In a vehicle's drive unit an upright plate on each side carries the end of a fixed 25 mm axle and, on its inner face, the gearmotor that drives the wheel outside it by an 08B chain of 38 links; 400 are needed a year. From the axle, the motor's centre lies 108 mm along at the same height, movable 2 mm either way to tension the chain; it has a 40 mm pilot and four M8 holes on a 104 mm circle at 45 degrees, and the two nearer the axle take guide screws with 10 mm shoulders. Two cross webs meet the inner face 30.5 to 40.5 mm either side of the axle, a chain guard takes M4 screws from above at the axle and 130 mm along toward the motor, the top may reach 60 mm above the axle and the bottom 60 below, and the loads are 0.8 kN from the wheel and 1.4 kN of chain pull.

Everything on this plate is a hole at a set distance from the axle, which suits laser cutting. It is 8 mm S235, 221 by 113 mm, welded to the webs. The axle's bore is reamed in line with its partner's after welding, because welding moves both.

The motor must slide straight, so its openings are slots, each 4 mm longer than wide. The pilot's is 40.4 mm wide and the shoulder screws' are 10.3 mm, so these guide the motor, while two 9 mm slots take the screws that clamp it. Moving out 2 mm from the middle takes up 4 mm of chain, 0.8% of its 483 mm.

The guard's M4 screws go into the top edge, where 8 mm of plate leaves 2 mm on each side of the thread.

The model, in CadQuery:

```python
"""Cheek, drawn lying on its inner face about the axle's centre: the motor is toward -x, the top edge toward +y, and UP points out to the wheel."""

from math import sqrt
import cadquery as cq

PLATE = 8
WHEEL_D = 150
AXLE_D = 25
AXLE_Z = WHEEL_D / 2
CHAIN_PITCH = 12.7
CHAIN_LINKS = 38
SPROCKET_TEETH = 21
CHAIN_SPAN = (CHAIN_LINKS - SPROCKET_TEETH) / 2 * CHAIN_PITCH
MOTOR_CIRCLE = 104
MOTOR_PILOT = 40
CHEEK_Z = 22
CHEEK_ENDS = (-CHAIN_SPAN - 57, 56)
GUARD_SCREWS = (-130, 0)
WEB_TOP = 135
SHOULDER_D = 10
PITCH = {3: 0.5, 4: 0.7, 5: 0.8, 6: 1, 8: 1.25, 10: 1.5, 12: 1}    # M12 is a fine thread
CLEAR = {3: 3.4, 4: 4.5, 5: 5.5, 6: 6.6, 8: 9, 10: 11}
SIDES = (1, -1)


def circle_of(diameter, centre=(0, 0)):
    """Four holes on a bolt circle, at 45 degrees."""
    a = diameter / 2 / sqrt(2)
    return [(centre[0] + i * a, centre[1] + j * a) for i in SIDES for j in SIDES]


def tapped(start, d, depth):
    """A blind tapped hole: the thread, three pitches of core hole and the drill's point."""
    core, deep = round(d - PITCH[d] + 0.01, 1), depth + 3 * PITCH[d]
    return (
        cq.Workplane("XY", origin=start)
        .polyline([(0, 0), (d / 2, 0), (d / 2, -depth), (core / 2, -depth), (core / 2, -deep), (0, -deep - 0.3 * core)])
        .close()
        .revolve(360, (0, 0), (0, 1))
    )


MOTOR_SCREWS = circle_of(MOTOR_CIRCLE, (-CHAIN_SPAN, 0))
GUIDE_SCREWS, CLAMP_SCREWS = MOTOR_SCREWS[:2], MOTOR_SCREWS[2:]    # a wheel motor's screws: under the chain, and clear of it

result = (
    cq.Workplane("XY")
    .box(CHEEK_ENDS[1] - CHEEK_ENDS[0], WEB_TOP - CHEEK_Z, PLATE, centered=False)
    .translate((CHEEK_ENDS[0], CHEEK_Z - AXLE_Z, 0))
    .edges("|Z")
    .fillet(8)
    .pushPoints([(0, 0)])
    .circle(AXLE_D / 2)
    .cutBlind(PLATE)
    .edges(cq.selectors.NearestToPointSelector((0, 0, PLATE)))
    .chamfer(0.5)
)

for places, width in (
    ([(-CHAIN_SPAN, 0)], MOTOR_PILOT + 0.4),
    (GUIDE_SCREWS, SHOULDER_D + 0.3),
    (CLAMP_SCREWS, CLEAR[8]),
):
    result = result.cut(cq.Workplane("XY").pushPoints(places).slot2D(4 + width, width).extrude(PLATE))

for x in GUARD_SCREWS:
    result = result.cut(tapped((x, WEB_TOP - AXLE_Z, PLATE / 2), 4, 8))
```
